An armrest's height is held by squeezing a 16 mm painted steel post, and this pad does the gripping. A cam drives a steel shoe, 12 mm across and 3 mm thick with a 4 mm hole in its centre, along a 12.2 mm guide bore towards the post. The shoe's inner face stands 12 mm from the post's axis when the cam is shut and 13.5 mm when it is open. The post itself can give way by 0.4 mm before it is firm. The pad must hold 250 N along the post at any height and let it slide freely when open. It has to stay with the shoe, and it works in rain and frost. Two go into each chair, 40,000 a year.

The post's surface lies 8 mm from its axis, so the shut shoe leaves 4 mm for the pad and the open one 5.5 mm. I make the pad 5.3 mm thick at its centre. Open, it clears the post by 0.2 mm. Shut, it is 1.3 mm too thick: 0.4 mm goes into the post's play and 0.9 mm, a sixth of the pad, into squeeze.

That calls for a material that is firm yet springy, so it is moulded in TPU of 92 Shore A. But TPU hardly shrinks in volume, so the pad needs room to bulge. A pad as wide as the shoe holds about 650 mm³, while shut shoe, bore and post leave it only 590 mm³. It fills the bore after some 0.4 mm of squeeze, and the lever jams before it is shut. So I make the pad 10.5 mm across at the shoe and 10.1 mm at the post, which brings it down to about 480 mm³; the spigot and the shoe still keep it in place. For this slimmer pad I estimate about 480 N of squeeze. With a combined friction of 0.6 at pad and opposite wall that holds 290 N, to be tested wet and cold.

The face is hollowed to the post's 8 mm radius to grip over its whole width. The sides taper from 10.5 to 10.1 mm, so the pad leaves its mould easily. A 4.1 mm spigot presses into the shoe's hole.

The model, in CadQuery:

```python
"""Brake pad. Its back lies on the shoe at z = 0; the post runs along y, on the -z side."""

import cadquery as cq

INNER_D = 16
PAD_D = 10.5  # leaves room to bulge in the 12.2 mm bore
PAD_T = 5.3
PAD_SPIGOT = 4
SHOE_T = 3

pad = (
    cq.Workplane("XZ")
    .polyline([
        (0, -PAD_T - 3),
        (PAD_D / 2 - 0.2, -PAD_T - 3),
        (PAD_D / 2, 0),
        (0, 0),
    ])
    .close()
    .revolve(360, (0, 0), (0, 1))
)
rim = (
    cq.Workplane("XZ")
    .center(0, -PAD_T - INNER_D / 2)
    .circle(INNER_D / 2)
    .extrude(PAD_D, both=True)
)
spigot = cq.Workplane("XY").circle(PAD_SPIGOT / 2 + 0.05).extrude(SHOE_T - 0.5)

result = pad.cut(rim).union(spigot)
```
